- Fixed axle for a chain idler, set across a notch in a carriage's plate. 200 are needed a year.
- Datum: the idler's centre. The axis lies 3 mm above the plate's top face.
- Idler: 28 mm long, on two ball bearings of 10 mm bore and 6 mm width, their outer faces flush with its ends. The bearings must not wander along the axle.
- Plate: the notch is 32 mm wide. M4 threads lie 21 mm to each side of the datum. Round-ended pockets, 5 mm wide and 2.3 mm deep, run from 18.5 to 31.5 mm out.
- Chain load on the idler: 1,300 N away from the plate together with 870 N along the travel, either way.
- Wet, with abrasive grit.

The two parts of the load go separate ways. The upward 1,300 N goes into two M4 screws, 650 N each. The 870 N along the travel would load them in shear, so a tongue under each end, 4.9 mm wide and 5 mm long, fits the plate's pocket and takes it.

The axle is turned from 303 bar to 9.98 mm for the bearings, with circlip grooves just outside their faces. Its ends are then milled: a flat 3 mm below the axis lets it lie on the plate, and a seat 4 mm above the axis gives each screw head a level face.

The round middle is 31.8 mm long, so the notch centres the axle with 0.2 mm of play. The overall length of 58 mm puts the tongues outside the screws. Bending is greatest under a bearing, about 9,400 N·mm / 98 mm³ = 96 MPa.

CAD program (build123d, mm):

```python
"""Idler axle. Along z; it lies on its flats, toward -y, which also centre it in the plate's notch. A tongue stands at each end."""

from build123d import *

CLEAR = {3: 3.4, 4: 4.5, 5: 5.5, 6: 6.6, 8: 9.0}  # clearance holes
LEAD = 0.5
FIT = 0.02
PLAY = 0.2
NOTCH_W = 32
IDLER_L = 28
BEARING_BORE = 10
AXLE_L, AXLE_HOLES, AXLE_FLAT, AXLE_SEAT, AXLE_SEAT_W = 58, 42, 3, 4, 8
AXLE_WAIST = NOTCH_W - PLAY
TONGUE_W = 4.9
TONGUE_L = 5
CLIP_GROOVE = 9.6
CLIP_SLOT = 1.1
CUT = Mode.SUBTRACT


def rod(diameter, start, end, plane=Plane.XY):
    """A round bar along a plane's normal."""
    return Solid.make_cylinder(diameter / 2, end - start, plane.offset(start))


r = (BEARING_BORE - FIT) / 2
with BuildPart() as axle:
    Cylinder(r, AXLE_L)
    chamfer(axle.edges().filter_by(GeomType.CIRCLE), LEAD)
    for side in (-1, 1):
        with Locations((0, 0, side * (IDLER_L + CLIP_SLOT) / 2)):
            Cylinder(r, CLIP_SLOT, mode=CUT)
            Cylinder(CLIP_GROOVE / 2, CLIP_SLOT)
        with BuildSketch(Plane.XZ.offset(AXLE_FLAT)):
            with Locations((0, side * AXLE_L / 2)):
                Rectangle(3 * r, AXLE_L - AXLE_WAIST)
                Rectangle(TONGUE_W, 2 * TONGUE_L, mode=CUT)
        extrude(amount=r, mode=CUT)
        with Locations((0, AXLE_SEAT + r, side * AXLE_HOLES / 2)):
            Box(3 * r, 2 * r, AXLE_SEAT_W, mode=CUT)
        add(Pos(0, 0, side * AXLE_HOLES / 2) * rod(CLEAR[4], -r, r, Plane.XZ), mode=CUT)

result = axle.part
```
